Above the yoke of a hand valve, the threaded 18 mm stem needs a cover that also carries a guide bush for it. Heights count from the flat top of the yoke's boss, which is cast 304, 45 mm across, with a raised register 39.4 mm in diameter and 2 mm high. The bush is 39.57 mm outside and 6 mm long, and sits at the cover's top; the stem can push it sideways with 560 N. When the valve is shut, the underside of the wheel's hub is at 84 mm. A bronze nut with a 34 mm collar must go in and out from above, with the bush removed. Operators need to see the stem and grease its thread from the front. The valve stands in wet plant rooms, and 3,000 are built a year.

Stock 304 tube, 42.4 × 2 mm, needs little work: its 38.4 bore passes the 34 mm collar, and it sits on the 45 mm boss with room for weld tacks to the same steel. At 80 mm long it stays 4 mm below the wheel's hub.

Both ends are bored to 39.5 mm for a depth of 6. The lower one centres on the register with 0.1 mm of play. The upper one grips the bush by 0.07 mm and leaves a ledge for it to rest on.

The side push bends the tube most at its foot: 560 N × 77 mm = 43 N m, which is 23 MPa in the bored section.

A slot 10 wide and 55 long, from 9.5 to 64.5 mm up, shows the stem and lets grease in. Its ends are round, as the milling cutter leaves them. The outside is polished.

The model, in CadQuery:

```python
"""Sleeve."""

import cadquery as cq

EDGE = 0.5
REGISTER_D = 39.4
SLEEVE_D, SLEEVE_L, SLOT_W, SLOT_L, SLOT_UP = 42.4, 80, 10, 55, 37
SLEEVE_T, SOCKET_D, SOCKET_L = 2, REGISTER_D + 0.1, 6  # both ends are bored, for the yoke's register and for the bush

sleeve = (
    cq.Workplane("XY")
    .circle(SLEEVE_D / 2)
    .circle(SLEEVE_D / 2 - SLEEVE_T)
    .extrude(SLEEVE_L)
    .faces("<Z")
    .workplane()
    .hole(SOCKET_D, SOCKET_L)
    .faces(">Z")
    .workplane()
    .hole(SOCKET_D, SOCKET_L)
    .faces("<Z or >Z")
    .edges(cq.selectors.RadiusNthSelector(0))
    .chamfer(EDGE)
)

slot = cq.Workplane("XZ").center(0, SLOT_UP).slot2D(SLOT_L, SLOT_W, 90).extrude(SLEEVE_D)

result = sleeve.cut(slot)
```
